Three of these squeeze a silicone tube shut against a curved track as a pump's rotor carries them round, which makes 9,000 a year. Each turns on two sealed bearings, 4 × 9 × 4 mm, on an axle 15.5 mm from the rotor's centre, between washers 22.1 mm apart; the track's radius is 23.8 mm, and the gap left for the tube must be 2.3 mm without load. The largest tube is 11.1 mm across and presses with up to 100 N, the rotor turns at up to 100 rpm both ways, and the surface must not cut the tube or suffer from leaked samples and 70% ethanol.

The gap fixes the diameter: 23.8 − 15.5 − 2.3 = 6 mm of radius, so 12 mm across. The length is 22 mm, which leaves 0.1 mm of end play. The largest tube flattens to about π × 11.1 / 2 = 17.4 mm and stays on the tread.

The roller's outside turns under a load that always comes from the track, so the bearings' outer rings must not creep. Their seats are 8.99 mm, 0.01 mm under the ring, for a light press. Each is 4 mm deep, so the bearing ends flush, and the 8.2 mm bore between them leaves a shoulder to press against.

The wall over the bearings is 1.5 mm. Each bearing carries 50 N, at about 100 × (1 + 15.5 / 6) = 360 rpm.

Stainless 303 stands the liquids and turns to a smooth tread. The outer edges have 0.3 mm chamfers, so no sharp corner meets the tube.

The part in OpenSCAD (millimetres):

```openscad
// Roller.

$fn = 96;

ROLLER_D = 12;
ROLLER_L = 22;
ROLLER_BEARING = [4, 9, 4];  // bore, outside, width
ROLLER_SHOULDER = 8.2;
ROLLER_BORE = ROLLER_BEARING[1] - 0.01;
ROLLER_CHAMFER = 0.3;
eps = 0.01;

// A cylinder with both rims chamfered by c.
module chamfered_cylinder(d, h, c) {
    rotate_extrude()
        polygon([
            [0, 0], [d / 2 - c, 0], [d / 2, c],
            [d / 2, h - c], [d / 2 - c, h], [0, h]
        ]);
}

difference() {
    chamfered_cylinder(ROLLER_D, ROLLER_L, ROLLER_CHAMFER);

    // Through bore, which leaves the shoulder between the bearings
    translate([0, 0, -eps])
        cylinder(d = ROLLER_SHOULDER, h = ROLLER_L + 2 * eps);

    // Bearing seats
    for (z = [-eps, ROLLER_L - ROLLER_BEARING[2]])
        translate([0, 0, z])
            cylinder(d = ROLLER_BORE, h = ROLLER_BEARING[2] + eps);
}
```
